A speed readout sits on the sloping front of a lathe's headstock and needs a cover to hold and protect it.

The sloping face is flat, 82 x 38. Taking its centre as datum, there are M4 threads at 33 to each side along the long direction. The readout module is 58 x 33 x 4, centred, and lies on a foam pad 1.5 thick that should be squeezed to about 1. At least 45 x 20 of the module must stay visible. Its wires leave through the face behind it, so the cover needs no cable opening. The screws are M4 x 16 with button heads.

Expect wood dust and knocks from tools, but no real load. Anything round electronics must be self-extinguishing. We build 3,000 lathes a year.

The cover has to press a thin module against its pad and leave the readout open. At 3,000 a year a small injection mould is worthwhile, and ABS of grade V0 is self-extinguishing.

Outside it is 80 x 38 x 7 mm, with 2 mm walls and roof and 2° of draft. The room inside is 5 mm high, so the 4 mm module squeezes the pad to 1 mm. Two round posts surround the screw holes and reach down to the face. They take the screw force, so that the roof doesn't bend, and also locate the module endways with little play.

The window is 50 x 22 mm with sloping edges, smaller than the module, whose rim therefore bears on the roof. The window itself has no pane, so the module's own front closes it against dust.

The part in CadQuery (millimetres):

```python
"""Display cover."""

import cadquery as cq

display_size, display_screw = (80, 38, 7), 33


def pad(length, width, r):
    """A level outline with round corners, to be extruded."""
    return cq.Sketch().rect(length, width).vertices().fillet(r)


def display_room():
    length, width, height = display_size
    return cq.Workplane("XY").placeSketch(pad(length - 4, width - 4, 1)).extrude(height - 2, taper=2)


length, width, height = display_size
screws = cq.Workplane("XY").rarray(2 * display_screw, 1, 2, 1)
posts = screws.eachpoint(cq.Solid.makeCone(3.7, 3.9, height - 2))
holes = screws.eachpoint(cq.Solid.makeCone(2.35, 2.2, height))

# window
window = (
    cq.Workplane(cq.Plane(origin=(0, 0, height), xDir=(1, 0, 0), normal=(0, 0, -1)))
    .placeSketch(pad(50, 22, 1.5))
    .extrude(2, taper=5)
)

cover = (
    cq.Workplane("XY")
    .placeSketch(pad(length, width, 3))
    .extrude(height, taper=2)
    .cut(display_room())
    .union(posts)
    .cut(holes)
    .cut(window)
)

result = cover
```
